- Driven gear of a right-angle pair in a robot wrist; it turns the input of a strain-wave reducer.
- Datum: the point where the two axes cross. Distances run along this gear's own axis.
- Mate: straight bevel pinion, 20 teeth, module 2, 20° pressure angle, 6.5 mm face. The pair slows by 1.1:1.
- Reducer hub: 10.03 mm bore from 28 to 57 mm, with a 3 mm keyway. An M4 screw and thick washer clamp it from its far end, through a shim of 0.3 to 0.7 mm that sets the mesh.
- A smaller gear turns about the pinion's axis and reaches 16.4 mm toward this one, 13.6 mm off this gear's axis.
- Housing bore round the gear: Ø50.
- Load: up to 6.6 N m at the motor's peak; about 2,700 rpm, in oil.
- 300 a year.

The ratio gives 22 teeth, so the pitch diameter is 44 mm and the tips reach about 46.7 mm, inside the 50 mm bore. Gear and shank are one piece of 16MnCr5. A separate hub would add a joint where there is little room.

The blank is turned and the straight teeth are milled. Only the head is case-hardened, so the shank stays workable; it is then ground, and the flanks are lapped.

The front face is recessed by 2.5 mm. Without that it would stand 14.5 mm from the crossing point, and the small gear, which reaches 16.4 mm, would strike it. With it the face lies at 17.0 mm.

Behind the teeth an 18 mm collar ends at 27.5 mm and bears on the shim. The 10.01 mm shank ends at 56.3 mm, 0.7 mm inside the hub with a 0.5 mm shim and 0.5 mm with the thinnest. So the screw always clamps the hub and never bottoms on the shank. A 3 × 10 mm key carries the torque.

The model, in CadQuery:

```python
"""Bevel wheel."""

import math
import cadquery as cq

SNUG = 0.01  # the shank is so much over 10 mm; it still slides into the reducer hub's 10.03 mm bore
EDGE = 0.3
MITRE_TO = 56.3
BEVEL_BACKLASH, PRESSURE_ANGLE = 0.05, math.radians(20)  # off each gear of a pair
SHIM = 0.5  # behind each bevel gear; its thickness is chosen to set the mesh
TEETH, MATE, FACE, MODULE = 22, 20, 6.5, 2
SMALL_KEY, WHEEL_KEY_AT, WHEEL_SEAT = (3, 10, 1.8), 42, 28  # DIN 6885 A: width, length, depth in the shaft
HUB, HUB_FROM, HUB_TO = 18, 22.5, WHEEL_SEAT - SHIM
SHANK = 10 + SNUG
TOE_RECESS = 2.5
TAP, TAP_PITCH, TAP_DEPTH = 4, 0.7, 9  # ISO 261, coarse

# Pitch angle, cone distance, and the scale of the toe; the apex is at the origin
angle = math.atan2(TEETH, MATE)
distance = MODULE * TEETH / 2 / math.sin(angle)
toe_scale = 1 - FACE / distance


def on_heel(height, aside=0):
    """A point of the back cone's tangent plane, so high over the pitch cone."""
    return cq.Vector(
        distance * math.sin(angle) + height * math.cos(angle),
        aside,
        distance * math.cos(angle) - height * math.sin(angle),
    )


def flank(teeth, radii):
    """Points of the involute that bounds the tooth gap on +x."""
    base = MODULE * teeth / 2 * math.cos(PRESSURE_ANGLE)
    points = []
    for r in radii:
        a = math.acos(min(base / r, 1))
        half = (
            (math.pi / 2 + BEVEL_BACKLASH / MODULE) / teeth
            - (math.tan(PRESSURE_ANGLE) - PRESSURE_ANGLE)
            + (math.tan(a) - a)
        )
        points.append((r * math.cos(half), r * math.sin(half)))
    return points


def bevel_flank():
    """One side of a gap at the heel, from root to tip, after Tredgold."""
    teeth = TEETH / math.cos(angle)
    pitch = MODULE * teeth / 2
    radii = [pitch + k * MODULE for k in (-1.2, -0.5, -0.1, 0.3, 0.7, 1.25)]
    return [on_heel(x - pitch, y) for x, y in flank(teeth, radii)]


# Blank, from the floor of the toe's recess over the tips to the shank's end
tip, root = on_heel(MODULE), on_heel(-1.25 * MODULE)
toe = tip * toe_scale
blank = (
    cq.Workplane("XZ")
    .polyline(
        [
            (0, toe.z + TOE_RECESS),
            (toe.x - TOE_RECESS, toe.z + TOE_RECESS),
            (toe.x, toe.z),
            (tip.x, tip.z),
            (root.x, root.z),
            (root.x, HUB_FROM),
            (HUB / 2, HUB_FROM),
            (HUB / 2, HUB_TO - EDGE),
            (HUB / 2 - EDGE, HUB_TO),
            (SHANK / 2, HUB_TO),
            (SHANK / 2, MITRE_TO - EDGE),
            (SHANK / 2 - EDGE, MITRE_TO),
            (0, MITRE_TO),
        ]
    )
    .close()
    .revolve(360, (0, 0), (0, 1))
)

# Straight teeth, milled in fine steps and lapped in pairs, as the shop has no bevel generator
side = bevel_flank()
section = side + [cq.Vector(p.x, -p.y, p.z) for p in reversed(side)]
gap = cq.Solid.makeLoft(
    [
        cq.Wire.makePolygon([p * share for p in section], close=True)
        for share in (toe_scale - 0.08, 1.05)
    ],
    True,
)
gaps = cq.Workplane("XY").polarArray(0, 0, 360, TEETH).eachpoint(lambda loc: gap.moved(loc))

# Key's seat in the shank
key_width, key_length, key_depth = SMALL_KEY
key_seat = (
    cq.Workplane("YZ", origin=(SHANK / 2 - key_depth, 0, WHEEL_KEY_AT))
    .slot2D(key_length, key_width, 90)
    .extrude(key_width)
)

# Tapped hole in the shank's end; it ends in the drill's point
core = round(TAP - TAP_PITCH, 1)
deep = TAP_DEPTH + 3 * TAP_PITCH
tapped = (
    cq.Workplane("XZ", origin=(0, 0, MITRE_TO))
    .polyline(
        [
            (0, 1),
            (TAP / 2, 1),
            (TAP / 2, -TAP_DEPTH),
            (core / 2, -TAP_DEPTH),
            (core / 2, -deep),
            (0, -deep - 0.3 * core),
        ]
    )
    .close()
    .revolve(360, (0, 0), (0, 1))
)

result = blank.cut(gaps).cut(key_seat).cut(tapped)
```
